We need a gas-tight seal between an optical fibre and the steel plug tip it ends in. One side is ultra-high vacuum, the other is air at 1 bar. The helium leak limit is 1 × 10⁻¹⁰ mbar l/s, and the joint gets baked at 250 °C.

From the tip face, which is the vacuum side, the hole in the 304 steel is 0.27 mm across and widens to 0.5 mm at 1.04 mm deep. A drill cone then opens it to 1.7 mm at 1.4 mm, and it runs on straight at that size. The silica fibre runs down the middle, 0.25 mm over a gold jacket that bears 700 °C. It is polished flush with the face afterwards, so it must be held firmly right there. Nothing organic is allowed. We make 300 units a year.

Organics are out, so the joint is soda-lime glass, melted in place from a loose bead threaded on the fibre. The steel hole is its mould.

The glass fills the hole from the face to 3.4 mm deep. The thin ring at the face beds the fibre for polishing and leaves no crevice open to the vacuum. The last 2 mm lie in the straight 1.7 mm bore, where most of the sealing length is. Air pushes with only 0.1 × 2.27 = 0.23 N, and it pushes the glass onto the cone.

Glass expands about 9 ppm/K, between steel at 17 and silica at 0.5, so the cooling steel squeezes it. Whether enough squeeze is left at 250 °C has to be tested. The firing is tight as well: this glass softens near the jacket's 700 °C limit, so time and temperature need proving on samples.

The model, in OpenSCAD:

```openscad
// Glass seal. As fused: it beds the fibre right up to the polished face. Origin at the vacuum tip.

$fn = 96;
eps = 0.01;

pocket_d = 1.7;
pocket_at = 1.4;
tip_bore = 0.27;  // the taper leads the fibre in, and the glass on to the face
tip_throat = 0.5;
drill_point = 118;
fibre_d = 0.25;  // over the gold jacket, which is never stripped
fill_at = 3.4;  // the glass reaches from the tip face to this depth

// Length of the cone that a drill leaves.
function point_length(d) = d / 2 / tan(drill_point / 2);

// (diameter, z) corners of the tapered fibre hole and the pocket behind it, from the tip back to a depth.
function tip_room(depth) = [
    [tip_bore, 0],
    [tip_throat, point_length(pocket_d - tip_throat) - pocket_at],
    [pocket_d, -pocket_at],
    [pocket_d, -depth]
];

// Profile to revolve about z: (diameter, z) corners, closed along the axis.
module half_section(corners) {
    polygon(concat(
        [[0, corners[0][1]]],
        [for (c = corners) [c[0] / 2, c[1]]],
        [[0, corners[len(corners) - 1][1]]]
    ));
}

difference() {
    rotate_extrude() half_section(tip_room(fill_at));
    translate([0, 0, -fill_at - eps])
        cylinder(d = fibre_d, h = fill_at + 2 * eps);
}
```
